An RJ45 port needs a conductive cover that links the plug's metal shell, the board's earth and the chassis bracket.

Datum: x inward from the port's face, y from its middle, z up from the board.

- Covers a plastic housing 17.0 wide, 11.1 high, x 0.3 to 23.5, which must enter from behind.
- Leaves free the plug (11.68 wide, z 1.7 to 8.3), its latch below, and two lamps at y ±7.7, z 7.7 to 9.6.
- Touches both sides of the plug's shell near z 5.3.
- Earths on the edges of a bracket window 18.1 wide, z -0.85 to 11.65, between x 1.1 and 1.9. The bracket slides on from the front.
- Board: 1.6 holes at x 13.4, y ±8.7; live tracks run beside the port.
- An earth pin, 0.7 thick, comes out at the rear at y 0, z 7, to be soldered.
- Room: 10.25 to each side of the middle, 14.47 above the board.
- 40,000 a year.

It must spring, solder and fold, so I choose 0.2 mm brass C260, tin-plated, from a progressive die. Face, roof, sides and rear flap fold from one blank. The flap stays open until the housing is in. Then it folds down, and its clasps snap over studs in the sides.

Four fingers, 1 mm wide, press on the window: two from the roof and one from each side. The window pushes each in by 0.2 mm, about 5.2 mm from its root. The stress is 3 x 110,000 x 0.2 x 0.2 / (2 x 5.2²) = 245 MPa, which hard brass takes elastically. They slope toward the front, so the bracket rides up on them.

Two wipers fold in from the mouth's sides, and the plug's shell presses each aside by about 0.2 mm.

Two legs go into the board. The shield stands on their shoulders, which hold the sides' lower edges 1.5 mm above the tracks. A 1 mm hole in the flap takes the earth pin.

The model, in FreeCAD:

```python
"""Jack shield. The rear flap is folded down once the housing is inside, until its clasps snap."""

import math

import FreeCAD as App
import Part
from FreeCAD import Vector

LEAD_L = 3
JACK_L = 23.8
JACK_W = 17.6
JACK_H = 11.4
FLOOR = 1.7
LATCH_STEP = 1.4
CHIN_W = 9
POST_X = 13.4
EARTH_Z = 7
EARTH_HOLE = 1
LAMP_Z = 7.7
LAMP_H = 1.9
FOIL, FOIL_R, SEAM = 0.2, 0.2, 0.5
SKIRT_X, SKIRT_Z, SHOULDER_W = 2.3, 1.5, 2.2  # the shield stands on its legs' shoulders, clear of pads and tracks
MOUTH_W, MOUTH_ZS, LIGHT_Y = 12.2, (1.6, 9.6), 6.7  # a web between mouth and lamp window
FINGER_Y, FINGER_Z, FINGER_W, FINGER_SLOT, FINGER_SLOT_XS = 5, 5.3, 1, 1.9, (0.65, 8.8)
FINGER_ROOT = 7.1
FINGER_WEB = 0.6
FINGER_LINE = [(7, 0), (4.8, 1), (1.6, 0.39), (1.2, 0.06)]  # root, crest, toe and tip as made; the bracket's window presses them in by 0.2
WIPER_W, WIPER_NOTCH, WIPER_LINE = 2.4, 0.4, [(FOIL / 2, 6.15), (5.2, 5.71), (5.8, 5.85)]  # a plug presses each aside by 0.2
LEG_W = 1.2
LUG_X = 12
LUG_W = 2
CLASP_L, CLASP_ZS, CLASP_GAP, FOLD_SLOT_Y, FOLD_SLOT_L = 2.3, (3, 9), 0.05, 3.8, 6
STUD_AT, STUD_D, STUD_H, STUD_HOLE = (22.4, 6), 0.6, 0.3, 1.15  # the clasps snap over studs in the sides
NOSE_Z = FLOOR - LATCH_STEP


def rounded(corners):
    """A face in XY from corners (x, y) or (x, y, radius); the first one is sharp."""
    points = [Vector(*c[:2]) for c in corners]
    edges = []
    last = points[0]
    for i in range(1, len(corners)):
        p = points[i]
        if len(corners[i]) == 2:
            edges.append(Part.LineSegment(last, p).toShape())
            last = p
            continue
        r = corners[i][2]
        a = (points[i - 1] - p).normalize()
        b = (points[(i + 1) % len(points)] - p).normalize()
        angle = a.getAngle(b) / 2
        start, end = (p + d * (r / math.tan(angle)) for d in (a, b))
        middle = p + (a + b).normalize() * (r / math.sin(angle) - r)
        edges.append(Part.LineSegment(last, start).toShape())
        edges.append(Part.Arc(start, middle, end).toShape())
        last = end
    edges.append(Part.LineSegment(last, points[0]).toShape())
    return Part.Face(Part.Wire(edges))


def bent(points, t, r):
    """The section of a sheet of thickness t along its middle line, with inner bend radius r."""
    line = [Vector(*p) for p in points]
    ways = [(b - a).normalize() for a, b in zip(line, line[1:])]
    normals = [Vector(-w.y, w.x, 0) for w in ways]
    left, right = [], []
    for p, m, n in zip(line, normals[:1] + normals, normals + normals[-1:]):
        shift = (m + n) * (t / 2 / (1 + m.dot(n)))
        turn = m.cross(n).z
        for edge, s in ((left, 1), (right, -1)):
            q = p + shift * s
            if abs(turn) < 1e-9:
                edge.append((q.x, q.y))
            else:
                edge.append((q.x, q.y, r if s * turn > 0 else r + t))
    return rounded(left + right[::-1])


def thick(section, w):
    """A solid of width w, half of it on each side of a section in XY."""
    return section.translated(Vector(0, 0, -w / 2)).extrude(Vector(0, 0, w))


def upright(shape):
    """Turns a shape from XY up into XZ."""
    return shape.rotated(Vector(0, 0, 0), Vector(1, 0, 0), 90)


def finger_line(level, way):
    """The middle line of a spring finger that rises from a wall at this level."""
    return [(FINGER_ROOT, level), *[(x, level + way * h) for x, h in FINGER_LINE]]


def side_edge():
    """A side's lower edge in (x, z), from the nose to the rear, with its leg."""
    leg = lambda s: [(POST_X + s * w / 2, z) for w, z in ((SHOULDER_W, SKIRT_Z), (SHOULDER_W, 0), (LEG_W, 0), (LEG_W, -LEAD_L))]
    return [(SKIRT_X, NOSE_Z), (SKIRT_X, SKIRT_Z), *leg(-1), *leg(1)[::-1], (JACK_L - SEAM, SKIRT_Z)]


def slot_end():
    """What lies of a finger's slot behind the web."""
    x, b, end = FINGER_ROOT + FINGER_WEB, FINGER_SLOT / 2, FINGER_SLOT_XS[1]
    return [(x, -b), (end, -b, 0.9), (end, b, 0.9), (x, b)]


face, side, top, rear = FOIL / 2, (JACK_W - FOIL) / 2, JACK_H - FOIL / 2, JACK_L - FOIL / 2
half = JACK_W / 2 - SEAM

# face and sides
shield = bent(
    [(JACK_L - SEAM, side), (face, side), (face, -side), (JACK_L - SEAM, -side)],
    FOIL,
    FOIL_R,
).translated(Vector(0, 0, -LEAD_L)).extrude(Vector(0, 0, JACK_H + LEAD_L))
outline = upright(
    thick(
        rounded([(0, NOSE_Z), *side_edge(), (JACK_L - SEAM, JACK_H - SEAM), (0, JACK_H - SEAM)]),
        2 * JACK_W,
    )
)
tabs = Part.makeBox(  # tabs that carry the roof's lugs
    LUG_W, 2 * JACK_W, 2 * SEAM, Vector(LUG_X - LUG_W / 2, -JACK_W, JACK_H - FOIL - 2 * SEAM)
)
shield = shield.common(outline.fuse(tabs))

# face, roof and rear flap
shield = shield.fuse(
    upright(
        thick(
            bent([(face, NOSE_Z), (face, top), (rear, top), (rear, SKIRT_Z)], FOIL, FOIL_R),
            2 * half,
        )
    )
)
shield = shield.fuse(
    Part.makeBox(LUG_W, JACK_W, FOIL, Vector(LUG_X - LUG_W / 2, -JACK_W / 2, JACK_H - FOIL))
)

# the flap's clasps
y = side + FOIL + CLASP_GAP
shield = shield.fuse(
    bent(
        [(JACK_L - CLASP_L, y), (rear, y), (rear, -y), (JACK_L - CLASP_L, -y)],
        FOIL,
        FOIL_R,
    ).translated(Vector(0, 0, CLASP_ZS[0])).extrude(Vector(0, 0, CLASP_ZS[1] - CLASP_ZS[0]))
)
for s in (-1, 1):
    out = Vector(0, s, 0)
    wall = Vector(STUD_AT[0], s * JACK_W / 2, STUD_AT[1])
    hole = Part.makeCylinder(STUD_HOLE / 2, 2 * FOIL, wall, out)
    stud = Part.makeCone(STUD_D / 2 + STUD_H, STUD_D / 2, STUD_H, wall, out)
    hollow = Part.makeCone(STUD_D / 2 + STUD_H, STUD_D / 2, STUD_H, wall - out * FOIL, out)
    shield = shield.cut(hole).fuse(stud).cut(hollow)

# for the magnetics' earth pin
shield = shield.cut(
    Part.makeCylinder(EARTH_HOLE / 2, 2 * FOIL, Vector(rear - FOIL, 0, EARTH_Z), Vector(1, 0, 0))
)

# mouth, latch way, lamp windows
for y, z, w, h in (
    (0, sum(MOUTH_ZS) / 2, MOUTH_W, MOUTH_ZS[1] - MOUTH_ZS[0]),
    (0, 0, CHIN_W, 2 * MOUTH_ZS[0]),
    (0, FINGER_Z, 2 * LIGHT_Y, WIPER_W + 2 * WIPER_NOTCH),
    (-LIGHT_Y - 2, LAMP_Z + LAMP_H / 2, 4, LAMP_H),
    (LIGHT_Y + 2, LAMP_Z + LAMP_H / 2, 4, LAMP_H),
):
    shield = shield.cut(Part.makeBox(SEAM, w, h, Vector(0, y - w / 2, z - h / 2)))

# wipers that touch the plug's shield
for s in (-1, 1):
    wiper_line = [(x, s * y) for x, y in [(face, LIGHT_Y), *WIPER_LINE]]
    wiper = thick(bent(wiper_line, FOIL, FOIL_R), WIPER_W).translated(Vector(0, 0, FINGER_Z))
    shield = shield.fuse(wiper)

# slots that ease the flap's fold
fold = FOIL + FOIL_R
for s in (-1, 1):
    shield = shield.cut(
        Part.makeBox(
            2 * fold,
            FOLD_SLOT_L,
            2 * fold,
            Vector(JACK_L - fold, s * FOLD_SLOT_Y - FOLD_SLOT_L / 2, JACK_H - fold),
        )
    )

behind = thick(rounded(slot_end()), 2 * FOIL)
slot = Part.makeBox(
    FINGER_ROOT - FINGER_SLOT_XS[0],
    FINGER_SLOT,
    2 * FOIL,
    Vector(FINGER_SLOT_XS[0], -FINGER_SLOT / 2, -FOIL),
)
for s in (-1, 1):
    for opening in (behind, slot):
        shield = shield.cut(opening.translated(Vector(0, s * FINGER_Y, top)))
        shield = shield.cut(upright(opening).translated(Vector(0, s * side, FINGER_Z)))

# fingers that press on the bracket
for s in (-1, 1):
    roof_finger = upright(thick(bent(finger_line(top, 1), FOIL, FOIL_R), FINGER_W)).translated(
        Vector(0, s * FINGER_Y, 0)
    )
    side_finger = thick(bent(finger_line(s * side, s), FOIL, FOIL_R), FINGER_W).translated(
        Vector(0, 0, FINGER_Z)
    )
    shield = shield.fuse(roof_finger).fuse(side_finger)

result = shield.removeSplitter()
Part.show(result)
```
